Cutting many strips of one width is quicker when the tile's side rests against a stop. This part is that stop on a manual tile cutter. It slides along the fence and reaches forward beside the tile.

Datum: the fence's top face, on the middle line of its guide channel, where the cutting line crosses. The tile lies toward −x.

- The channel is 28.4 mm wide between ribs 2 mm high. The fence's front edge is at x = −46 mm.
- An M6 screw stands in the channel 24 mm to one side of the cutting line, and a knob 11.4 mm across at its foot clamps the stop.
- Strip widths: 50 to 150 mm, on the screw's side of the cutting line.
- The bed is 7 mm below the datum, with pads 3 mm high. The thinnest tile's face is 3.5 mm above the datum, and from x = −80 mm outward the part must stay below it.
- Load: 25 N at the tip, from the side or from above.
- 20,000 a year.

An L does the job: one limb slides in the channel and the other runs forward beside the tile. The leg ends 146 mm beyond the fence's edge, long enough to square up a tile. From x = −78 mm outward it lies between 2 mm below and 2.5 mm above the fence's top, so it clears the pads and stays under the glaze.

To get there it must cross the fence's rib. The underside steps up to 2.2 mm, which leaves a neck 4.3 mm thick under the 6.5 mm top. This is the weak place. A 25 N press at the tip, 178 mm away, on a section about 15.6 × 4.3 mm gives 93 MPa. Die-cast aluminium A380 yields at about 160.

The slot is 8 mm wide and 166 mm between end centres. It lets the face stand from 17 to 185 mm from the cut, more than the widths asked for. The die's parting follows the stepped underside, so the part needs no slides and no machining.

CAD program (CadQuery, mm):

```python
"""Side stop."""

import cadquery as cq

DRAFT = 1.5
RIB_H = 2
STOP_W = 28
STOP_T = 6.5
STOP_ENDS = (-134, 70)
STOP_SLOT = (-116, 50)
STOP_SLOT_W = 8
STOP_FACE, STOP_TIP, STOP_LEG, STOP_NECK = -110, -192, (-2, 2.5), RIB_H + 0.2
STOP_UNDER = [(STOP_TIP - 1, STOP_LEG[0]), (-68, STOP_LEG[0]), (-67.7, STOP_NECK), (-STOP_W / 2, STOP_NECK), (-STOP_W / 2 + 0.2, 0), (STOP_W / 2 + 1, 0)]
STOP_OVER = [(STOP_W / 2 + 1, STOP_T), (-72, STOP_T), (-78, STOP_LEG[1]), (STOP_TIP - 1, STOP_LEG[1])]


def outline(*corners):
    """A sketch from its corners (x, y), or (x, y, radius) where they are rounded."""
    points = [c[:2] for c in corners]
    sketch = cq.Sketch().polygon(points + points[:1])
    for x, y, radius in (c for c in corners if len(c) == 3):
        sketch.reset().vertices(cq.selectors.NearestToPointSelector((x, y, 0))).fillet(radius)
    return sketch.reset()


near, far = STOP_ENDS
half, back = STOP_W / 2, STOP_FACE - 18

# the bar with the root of the leg
bar = outline((half, near, 2), (half, far, 2), (-half, far, 2), (-half, STOP_FACE - 2, 4), (-100, STOP_FACE - 2),
              (-100, back), (-half, back, 3), (-half, near, 2))
# the leg, which stands 2 proud of its root
leg = outline((-70, back), (-70, STOP_FACE), (STOP_TIP, STOP_FACE, 1), (STOP_TIP, STOP_FACE - 7, 1), (STOP_TIP + 25, back, 2))

base = cq.Workplane("XY", origin=(0, 0, STOP_LEG[0]))
stop = base.placeSketch(bar).extrude(STOP_T - STOP_LEG[0], taper=DRAFT)
stop = stop.union(base.placeSketch(leg).extrude(STOP_T - STOP_LEG[0], taper=DRAFT))

side = cq.Workplane("XZ").polyline(STOP_UNDER + STOP_OVER).close().extrude(150, both=True)
stop = stop.intersect(side)

slot = (
    cq.Workplane(cq.Plane((0, sum(STOP_SLOT) / 2, STOP_T), (1, 0, 0), (0, 0, -1)))
    .slot2D(STOP_SLOT[1] - STOP_SLOT[0] + STOP_SLOT_W, STOP_SLOT_W, 90)
    .extrude(STOP_T, taper=3)
)
result = stop.cut(slot)
```
